Distance along a mooring rope is measured by a wheel that a sprung arm presses on the sheath with about 47 N, down to 1,000 m in sea water. The wheel runs on a fixed 10 mm axle between two side plates with 65 mm between them, on flanged polymer bushes 12 mm outside with 1 mm flanges. It carries a bought polyurethane ring (free bore 68 mm, cord 5 mm) as its tyre, and a 32-pole magnet ring of 56 × 40 × 5 mm. A two-channel sensor in one side plate looks at that magnet ring; its face is 12 mm from the wheel's mid-plane and needs a 1 mm gap. Steps of 10 mm or finer are wanted. Four wheels a year.

The tyre sets the size. Stretched from 68 to 70 mm bore it grips by itself, and it measures 80 mm outside, or 251 mm round. Two channels on 32 poles give 64 edges a turn, 3.9 mm each.

The wheel is turned from aluminium and anodised, with groove, magnet seat and bore cut in one chucking so that they run true to each other. Its disc is 75 mm in diameter and 12 thick. Half the tyre's cord lies in a round groove in the rim, which holds it sideways while only rubber meets the rope.

On one face a 39.8 mm spigot, 5 mm high, centres the magnet ring and leaves 0.2 mm for glue. The ring's face then lies 11 mm from the mid-plane, 1 mm from the sensor when the wheel stands midway between the plates.

The hub is 20 mm in diameter and 62 long. With both bush flanges it leaves 1 mm of end play between the plates. The wheel can thus shift 0.5 mm either way, and the sensor's gap runs from 0.5 to 1.5 mm: the 1 mm is held only midway, and the sensor bought must count over that whole range. Its 12 mm bore takes the bushes.

The model, in FreeCAD:

```python
"""Measuring wheel."""

import FreeCAD as App
import Part
from FreeCAD import Vector

BUSH_WALL = 1
ROLLER_L = 62
AXLE_D = 10
TYRE_BORE = 70
TYRE_CORD = 5
WHEEL_D, WHEEL_T, WHEEL_HUB_D = 75, 12, 20
MAGNET_BORE = 40
MAGNET_T = 5
GLUE_GAP = 0.2


def turned(*outline):
    """Revolves an outline of (diameter, z) into a solid."""
    points = [Vector(d / 2, 0, z) for d, z in outline]
    section = Part.Face(Part.makePolygon(points + points[:1]))
    return section.revolve(Vector(0, 0, 0), Vector(0, 0, 1), 360)


SEAT_D = AXLE_D + 2 * BUSH_WALL
MAGNET_SEAT_D = MAGNET_BORE - GLUE_GAP

half, step = ROLLER_L / 2, WHEEL_T / 2 + MAGNET_T
wheel = turned((SEAT_D, -half), (WHEEL_HUB_D, -half), (WHEEL_HUB_D, -WHEEL_T / 2), (WHEEL_D, -WHEEL_T / 2), (WHEEL_D, WHEEL_T / 2), (MAGNET_SEAT_D, WHEEL_T / 2),
               (MAGNET_SEAT_D, step), (WHEEL_HUB_D, step), (WHEEL_HUB_D, half), (SEAT_D, half))
wheel = wheel.cut(Part.makeTorus((TYRE_BORE + TYRE_CORD) / 2, TYRE_CORD / 2))  # the tyre's groove

result = wheel
Part.show(result)
```
